- Holds down a thin replaceable blade on the bed of a strap-thinning machine; the user takes it off at each blade change.
- Datum: the bed's top face at the blade's back edge, mid-width; y toward the cutting edge.
- Blade: 0.5 mm thick, 0.2 mm proud of the bed, from y 0 to 18. The bed supports it as far as y 10.5 and runs forward to y −19.5.
- Two M8 threads in the bed at x ±30, y −4.5; screws tightened to 3 N m.
- Two M6 nuts, 11.6 mm over corners, stay on the bed at x ±42.5, y −12.5.
- Other parts begin at x ±54.
- Pared waste slides off the blade and must ride over this part.
- Damp, tannin-rich leather; 3,000 a year.

A flat plate pulled down in front of the blade would tilt, since the blade stands 0.2 mm above the bed. So the underside is skimmed by 0.2 mm everywhere except a heel 9.5 mm wide along the front. Heel and blade then carry the plate level. The screws lie between them, so the blade gets about half of the clamping force. At 3 N m each M8 screw gives roughly 3 / (0.2 × 0.008) = 1.9 kN, so the blade is pressed with about 1.9 kN in all.

The plate is 3 mm 304, laser cut. The rear is 103 mm wide, to press along the blade. The front narrows to a 72.5 mm tongue that passes the nuts by about 0.5 mm however they are turned, so they stay on at a blade change. Inside corners have a 4 mm radius.

The rear edge is bevelled at 30° for the waste to climb. A 0.8 mm land is left at the tip, not a knife edge.

CAD program (CadQuery, mm):

```python
"""Clamp plate. y counts from its front edge, which lies at y -19.5 from the brief's datum; x and z are the same."""

from math import radians, tan
import cadquery as cq

BED_W = 30
SLOPE = 30
CLAMP_X, CLAMP_Y, CLAMP_HOLE_D = 30, 15, 8.4  # the bed's short thread takes the clamp screws hand tight, 3 N m
CLAMP_L, CLAMP_T, CLAMP_R, NOSE_H = 103, 3, 4, 2
TONGUE_L, NOTCH_W = 72.5, 13.5  # passes the corners of the M6 nuts on the bed
HEEL_W = 9.5  # the clamp bears on this heel and on the blade, so that it lies level
BLADE_T = 0.5
SEAT_DEPTH = 0.3
HEEL_H = BLADE_T - SEAT_DEPTH
SIDES = (1, -1)
FROM_FRONT = (True, False, False)

plate = (
    cq.Workplane("XY")
    .box(TONGUE_L, NOTCH_W, CLAMP_T, centered=FROM_FRONT)
    .union(
        cq.Workplane("XY", origin=(0, NOTCH_W, 0))
        .box(CLAMP_L, BED_W - NOTCH_W, CLAMP_T, centered=FROM_FRONT)
    )
    .edges("|Z")
    .fillet(CLAMP_R)
)

nose = (
    cq.Workplane("YZ")
    .polyline([
        (BED_W - NOSE_H / tan(radians(SLOPE)), CLAMP_T),
        (BED_W, CLAMP_T - NOSE_H),
        (BED_W, CLAMP_T),
    ])
    .close()
    .extrude(CLAMP_L, both=True)
)
relief = (
    cq.Workplane("YZ")
    .moveTo(HEEL_W, 0)
    .rect(BED_W - HEEL_W, HEEL_H, centered=False)
    .extrude(CLAMP_L, both=True)
)

clamp = (
    plate.cut(nose)
    .cut(relief)
    .faces(">Z")
    .workplane(origin=(0, 0, 0))
    .pushPoints([(s * CLAMP_X, CLAMP_Y) for s in SIDES])
    .hole(CLAMP_HOLE_D)
)

result = clamp
```
